- Last elbow-shaped link of a robot arm: it is swung by one drive and holds the next, which turns the tool. The two axes cross at 90°; sizes are from the crossing.
- Swinging drive's flange, 65 mm across, meets this part at 72 mm: 39.9 mm spigot 3 mm high, eight M4 on a 50 mm circle, 4 mm dowel midway. The screws come from the flange and reach 8.4 mm in. Water must stay outside them.
- Tool drive, front face at 82 mm: lip seal 80 x 8; bearing 60 x 11 starting 16 mm behind the face, with eight M3 on a 54 mm circle and a 3 mm pin midway. It is 130 mm long and ends in a 74 mm circuit board with leads round its edge.
- Rear cap at 68 mm: 90 mm outside, 82.9 mm spigot with O-ring, two M3 set screws 4 mm from the rim.
- 55 N m peak about either axis. The part is dipped in water.
- 100 a year, and every gram loads the joints behind it.

Weight this far out costs torque at every joint, so the walls are thin. The part is milled from 6061-T6 block and bored. The barrel is 90 mm outside, with an 83 mm bore that passes the board and its leads, and is relieved to 86 mm between the seats. On the plain 2 mm wall, 55 N m gives about 5 MPa, which leaves ample room for the higher stress round the branch opening.

The branch ends in a 10 mm wall that holds the M4 threads. They go right through, so the face groove for the O-ring lies outside the screw circle, and still under the 65 mm flange.

Behind that wall the branch is hollowed to 82 mm. A cutter can't reach this through the 40 mm pilot hole, so it works on an angle head through the barrel's open rear. That is slow, and the price of the weight saved.

The rear mouth widens, so the cap's O-ring passes the set screws' holes unsqueezed.

The part in CadQuery (millimetres):

```python
"""Wrist housing."""

import math
import cadquery as cq

SEAL_DEPTH, WALL_DEPTH, SEAT_DEPTH = 8, 16, 22  # behind a housing's front face: the seal's floor, the bearing's shoulder, the end of its pilot
COUPLING_WALL = 10
DOWEL = 4
DOWEL_PRESS, DOWEL_SLIP = 0.02, 0.2  # a pilot centres each part; its dowel only clocks it
FACE_CORD, FACE_GROOVE = 1.5, (2, 1.15)  # O-rings in a face: width, depth
BORE_CORD, BORE_GROOVE = 2, (2.65, 1.5)  # O-rings in a bore: width, least depth from the bore

# strain wave gear size 17, motor 43
seal_d, wall_bore, pilot = 80, 44, 40
link_pcd, link_n, link_screw, link_ring = 50, 8, (4, 12), 57
gear_d, gear_pcd, gear_n, gear_screw = 60, 54, 8, (3, 45)

# the housing: barrel along z, branch along x
d, front, rear = 90, 82, 68
branch_d, branch_end = 89, 72
blend = 9
undercut, bore, room, relief = 82, 83, 83, 86

CAP_SPIGOT = 13
CAP_SCREW = (3, 5)
CAP_SCREW_Z = 4
MOUTH_L, MOUTH_RAMP = 6.5, 1.5  # a cap's O-ring passes the set screws' holes unsqueezed, and meets a ramp behind them
PRY_SLOT = (10, 1.5)  # two in each housing's rim, to lever the cap off


def turned(plane, corners):
    """A solid turned about the plane's y axis from (diameter, height) corners."""
    return cq.Workplane(plane).polyline([(w / 2, h) for w, h in corners]).close().revolve(360, (0, 0, 0), (0, 1, 0))


def polar(r, angle):
    return r * math.cos(math.radians(angle)), r * math.sin(math.radians(angle))


# Barrel and branch with their blend
barrel = cq.Workplane(cq.Plane((0, 0, -rear), (-1, 0, 0), (0, 0, 1))).circle(d / 2).extrude(front + rear)
branch = cq.Workplane(cq.Plane((0, 0, 0), (0, 0, -1), (1, 0, 0))).circle(branch_d / 2).extrude(branch_end)
tee = (
    barrel.union(branch)
    .edges()
    .filter(lambda e: e.geomType() not in ("LINE", "CIRCLE"))
    .fillet(blend)
)

# Seal recess, front wall, the pilot for the crossed roller bearing, the thinned barrel and the cap's mouth
lead_in = 0.5
mouth = math.floor(bore - 2 * BORE_GROOVE[1]) + 2 * BORE_CORD + 0.1
tee_bore = turned(cq.Plane((0, 0, 0), (-1, 0, 0), (0, 1, 0)), [
    (0, front),
    (seal_d + 1, front),
    (seal_d, front - 0.5),
    (seal_d, front - SEAL_DEPTH),
    (wall_bore, front - SEAL_DEPTH),
    (wall_bore, front - WALL_DEPTH),
    (gear_d, front - WALL_DEPTH),
    (gear_d, front - SEAT_DEPTH + 1 - lead_in),
    (gear_d + 2 * lead_in, front - SEAT_DEPTH),
    (room, front - SEAT_DEPTH),
    (room, front - SEAT_DEPTH - 1),
    (relief, front - SEAT_DEPTH - 1),
    (relief, CAP_SPIGOT + 1 - rear),
    (bore, CAP_SPIGOT + 1 - rear),
    (bore, MOUTH_L + MOUTH_RAMP - rear),
    (mouth, MOUTH_L - rear),
    (mouth, 0.3 - rear),
    (mouth + 0.6, -rear),
    (0, -rear),
])

# The branch's bore goes in until it opens fully into the barrel
floor = math.floor(math.sqrt((room / 2) ** 2 - (undercut / 2) ** 2)) - 1
passage = turned(cq.Plane((0, 0, 0), (0, 0, -1), (0, -1, 0)), [
    (0, branch_end),
    (pilot + 1, branch_end),
    (pilot, branch_end - 0.5),
    (pilot, branch_end - COUPLING_WALL),
    (undercut, branch_end - COUPLING_WALL),
    (undercut, floor),
    (0, floor),
])
tee = tee.cut(tee_bore).cut(passage)

# Where a link takes a drive's output flange: threads, dowel hole and O-ring groove
branch_face = cq.Workplane(cq.Plane((branch_end, 0, 0), (0, 0, 1), (1, 0, 0)))
middle = link_ring + FACE_CORD
tee = (
    tee.copyWorkplane(branch_face)
    .polarArray(link_pcd / 2, 0, 360, link_n)
    .hole(link_screw[0], COUPLING_WALL)
    .pushPoints([polar(link_pcd / 2, -180 / link_n)])
    .hole(DOWEL + DOWEL_SLIP, COUPLING_WALL)
)
groove = (
    branch_face.circle((middle + FACE_GROOVE[0]) / 2)
    .circle((middle - FACE_GROOVE[0]) / 2)
    .extrude(-FACE_GROOVE[1])
)
tee = tee.cut(groove)

# The threads in a front wall, and the hole for the pin that lines the drive's parts up with them
tee = (
    tee.copyWorkplane(cq.Workplane("XY", origin=(0, 0, front - SEAL_DEPTH)))
    .polarArray(gear_pcd / 2, 0, 360, gear_n)
    .hole(gear_screw[0], WALL_DEPTH - SEAL_DEPTH)
    .pushPoints([polar(gear_pcd / 2, 180 / gear_n)])
    .hole(gear_screw[0] - DOWEL_PRESS, WALL_DEPTH - SEAL_DEPTH)
)

# Cap screws and pry slots
cap_screws = cq.Workplane("XZ", origin=(0, 0, CAP_SCREW_Z - rear)).circle(CAP_SCREW[0] / 2).extrude(d, both=True)
pry_slots = cq.Workplane("XY", origin=(0, 0, -rear)).box(d + blend, PRY_SLOT[0], 2 * PRY_SLOT[1])

result = tee.cut(cap_screws).cut(pry_slots)
```
